This piece carries the servo that swings a small robot arm, and stands on four posts above a car's deck. 1,000 a year.

Take the servo's output axis as datum, x forward. The posts have M3 threads on a 43 x 49.5 mm rectangle centred on the axis. The servo hangs below with its output up; its case is 22.8 x 12.2 mm, centred 5.3 mm ahead of the axis, and must come up through the piece. Its ears, 32.3 mm long overall, bear on the underside. A collar below the ears is drawn up by two M3 screws at (5.3, ±10.5). The arm's frame sweeps round 4 mm above the top face, and M3 pan heads are 2.4 high. The stretched arm tips the servo with up to 0.18 N m. Indoors, assembled by pupils.

The load is small: 0.18 N m across posts 43 mm apart is about 2 N on each of the four. A flat 3 mm acrylic plate carries that, and the laser cuts its outline and openings in one pass.

The window is the case plus 0.3 mm each way, 23.1 x 12.5, so the servo slides in from below but cannot twist far. It is offset 5.3 mm so that the output lands on the centre of the post pattern. The ears are longer than the window by about 4.6 mm at each end, and that is what they bear on. Two 3.2 mm holes beside the window take the collar's screws.

The outline is the post rectangle plus 4.5 mm all round, 52 x 58.5, which leaves 2.9 mm of acrylic outside each 3.2 mm hole. Screw heads on top rise 2.4 mm, so the turning frame clears them by 1.6.

CAD program (build123d, mm):

```python
"""Base plate."""

from build123d import *

SHEET = 3  # black cast acrylic, gauged to 0.1 either way: all flat pieces
M3_HOLE = 3.2
SERVO_L, SERVO_W, SERVO_AX = 22.8, 12.2, 6.1
SERVO_MID = SERVO_AX - SERVO_L / 2
SERVO_WINDOW = (SERVO_L + 0.3, SERVO_W + 0.3)
COLLAR_SCREW = 10.5
BASE_POSTS = (43, 49.5)
BASE_RIM = 4.5


def outline(points, radius=0):
    """A polygon, its points counter-clockwise, with rounded corners."""
    with BuildSketch() as shape:
        Polygon(*points, align=None)
        if radius:
            fillet(shape.vertices(), radius)
    return shape.sketch


def span(x0, x1, y0, y1, radius=0):
    return outline([(x0, y0), (x1, y0), (x1, y1), (x0, y1)], radius)


def holes(places, diameter):
    with BuildSketch() as pattern:
        with Locations(*places):
            Circle(diameter / 2)
    return pattern.sketch


def row(count, pitch):
    return [(k - (count - 1) / 2) * pitch for k in range(count)]


def servo_window():
    """Clears an MG90S case; the origin is the output's axis."""
    return span(SERVO_MID - SERVO_WINDOW[0] / 2, SERVO_MID + SERVO_WINDOW[0] / 2, -SERVO_WINDOW[1] / 2, SERVO_WINDOW[1] / 2)


def servo_seat():
    """The window and the holes of the collar's screws."""
    with BuildSketch() as openings:
        add(servo_window())
        add(holes([(SERVO_MID, y) for y in row(2, 2 * COLLAR_SCREW)], M3_HOLE))
    return openings.sketch


with BuildPart() as plate:
    with BuildSketch():
        RectangleRounded(*(pitch + 2 * BASE_RIM for pitch in BASE_POSTS), 3)
        with GridLocations(*BASE_POSTS, 2, 2):
            Circle(M3_HOLE / 2, mode=Mode.SUBTRACT)
        add(servo_seat(), rotation=180, mode=Mode.SUBTRACT)
    extrude(amount=SHEET)

result = plate.part
```
